Fingers and spray must be kept off the brush belt of a hired-out solar panel washer, 400 of which are built a year. The belt runs round two pulleys, up to 42 mm across, on axes 130 mm apart; the second can shift 3 mm either way. Heights are from the plate behind them: the shafts end at 29 mm, and four fixed M5 standoffs, 8 mm across flats, end at 30 mm. The standoffs stand 45 and 110 mm from the first axis toward the second, 30 mm to each side of the line between them. A key must reach two screws 91 mm along and 26 mm to each side without the cover coming off. The plate slides behind the cover and must not rub on it. This is the outermost part at its end of the robot, so if someone stands the machine on end it takes up to 441 N. It lives in sun and rain.

For 400 a year an injection mould is hard to pay back, so the cover is vacuum-formed over a male tool, which gives the inside its true size. ASA stands sunlight without paint.

The form is a plain tray, 214 x 84 mm with round ends and 32.8 mm high. Three degrees of draft let it off the tool, and the 5 mm outer edge radius helps the sheet draw evenly. At 3.6 mm thick, its top takes the countersunk M5 heads flush, with 0.75 mm left beneath them.

The top rests on the four standoffs at 30 mm, 1 mm clear of the shaft ends. If the robot is stood on this end, the standoffs take the load, even all 441 N on one, and the pulleys none. The rim stops 0.8 mm short of the sliding plate, so it cannot rub; spray is deflected, not sealed out. Two 7 mm holes let the key through to the screws behind.

The part in build123d (millimetres):

```python
"""Belt cover.

The origin is on the first pulley's axis, level with the cover's rim, 0.8 above the plate behind it.
x runs toward the second axis, and z away from the plate.
"""

import math
from build123d import *

CLEAR = {3: 3.4, 4: 4.5, 5: 5.5, 6: 6.6, 8: 9, 10: 11}  # ISO 273 medium
SINK = 2.24  # ISO 10642 head, in diameters
BRUSH_X = -232
BELT_SPAN = 130
ARM_R = 42
CLAMP_X = -141
CLAMP_Z = 26
KEY_HOLE = 7
SLIDE_PILLARS = [(x, z) for x in (45, 110) for z in (-30, 30)]
COVER_PILLAR, COVER_WALL, COVER_GAP, COVER_R, COVER_DRAFT = 30, 3.6, 0.8, 5, 3  # draft
COVER_H = COVER_PILLAR + COVER_WALL - COVER_GAP
SIDES = (-1, 1)
ARM_CLAMPS = [(CLAMP_X - BRUSH_X, s * CLAMP_Z) for s in SIDES]


def cover_form(wall, below=0):
    """The belt cover's outside, or the room that lies wall inside it."""
    slope = math.tan(math.radians(COVER_DRAFT))
    with BuildPart() as form:
        with BuildSketch(Plane.XY.offset(-below)):
            SlotCenterPoint((BELT_SPAN / 2, 0), (BELT_SPAN, 0), 2 * (ARM_R - wall + below * slope))
        extrude(amount=COVER_H - wall + below, taper=COVER_DRAFT)
        fillet(form.faces().sort_by(Axis.Z)[-1].edges(), COVER_R - wall)
    return form.part


with BuildPart() as cover:
    add(cover_form(0))
    add(cover_form(COVER_WALL, 1), mode=Mode.SUBTRACT)
    with Locations(*[(*p, COVER_H) for p in SLIDE_PILLARS]):
        CounterSinkHole(CLEAR[5] / 2, SINK * 2.5, COVER_WALL + 1, 90)
    with Locations(*[(*p, COVER_H) for p in ARM_CLAMPS]):
        Hole(KEY_HOLE / 2, COVER_WALL + 1)  # for the key that locks the brush's height

result = cover.part
```
